Datum: centre of a lighter's tank in plan, x along its length.
- Soaks up petrol and passes it to a wick folded through it; the tank should hold at least 4 ml.
- Tank inside: an oval of 40.9 x 11.4 mm, long sides R68.8, ends R3.45.
- Height to fill: 30.6 mm, less 1 mm under an 8 mm flange at x = 10.8.
- Uprights on the long axis: wick 2 mm at x = -14.2, tube 5 mm at x = -5.2, tube 4.2 mm at x = 10.8.
- Goes in after the tank is closed, through a round 6.25 mm hole in the base, pushed home with a rod.
- No pressure; always wet with petrol.
- For 200,000 lighters a year.

Everything has to pass a 6.25 mm hole, so the filling is split into strips. Each covers half the tank's plan, 40.9 mm long and 5.7 mm at its widest, with half-round notches for the wick and the two tubes. Two strips make a layer, and the wick can be folded between layers.

The felt is 5 mm thick. End on, a strip measures at most 5.7 x 5 = 28.5 mm2 against 30.7 mm2 of hole, so soft felt squeezes through. Six layers make 30 mm; the top one gives 0.4 mm under the flange.

One outline serves both sides when turned over, so a single steel-rule die cuts all the strips from a roll of soft cotton felt. A strip's area is 170 mm2, so twelve fill 10.2 ml, and they need to take up 39% of that to hold 4 ml. That uptake is to be tested.

The part in FreeCAD (millimetres):

```python
"""Wadding."""

import FreeCAD as App
import Part
from FreeCAD import Vector

WIDTH = 43
DEPTH, END_R = 13.5, 4.5  # oval plan of the plates
PLATE_T, SHELL_T = 0.6, 0.4
SOLDER = 0.05  # gap of a soldered seam
SHELL_IN = PLATE_T + SOLDER
PIVOT_X = -4.2
TO_WICK = 10
TO_STEM = 15
WICK_X = PIVOT_X - TO_WICK
STEM_X = PIVOT_X + TO_STEM
FLINT_X = PIVOT_X - 1  # ahead of the pivot, so that the sparks rise to the wick
WICK_D = 2
BARREL_D = 4.2
TUBE_D = 5
FELT_T = 5


def oval(inset=0):
    """The tank's plan: two crowned sides and two round ends."""
    a, b = WIDTH / 2 - END_R, DEPTH / 2
    crown = (a**2 + (b - END_R) * (b + END_R)) / (2 * (b - END_R))
    k = (crown - inset) / (crown - END_R)
    x, y = a * k, (crown - b) * (k - 1)
    arcs = [
        Part.Arc(Vector(-x, y, 0), Vector(0, b - inset, 0), Vector(x, y, 0)),
        Part.Arc(Vector(x, y, 0), Vector(WIDTH / 2 - inset, 0, 0), Vector(x, -y, 0)),
        Part.Arc(Vector(x, -y, 0), Vector(0, inset - b, 0), Vector(-x, -y, 0)),
        Part.Arc(Vector(-x, -y, 0), Vector(inset - WIDTH / 2, 0, 0), Vector(-x, y, 0)),
    ]
    return Part.Face(Part.Wire([arc.toShape() for arc in arcs]))


def wadding():
    """A strip that lies along one side of the tank, notched for wick, flint tube and guide."""
    other_side = Part.makeBox(WIDTH, DEPTH, FELT_T, Vector(-WIDTH / 2, 0, 0))
    strip = oval(SHELL_IN + SHELL_T).extrude(Vector(0, 0, FELT_T)).cut(other_side)
    for x, d in ((WICK_X, WICK_D), (FLINT_X, TUBE_D), (STEM_X, BARREL_D)):
        strip = strip.cut(Part.makeCylinder(d / 2, FELT_T, Vector(x, 0, 0)))
    return strip


result = wadding()
Part.show(result)
```
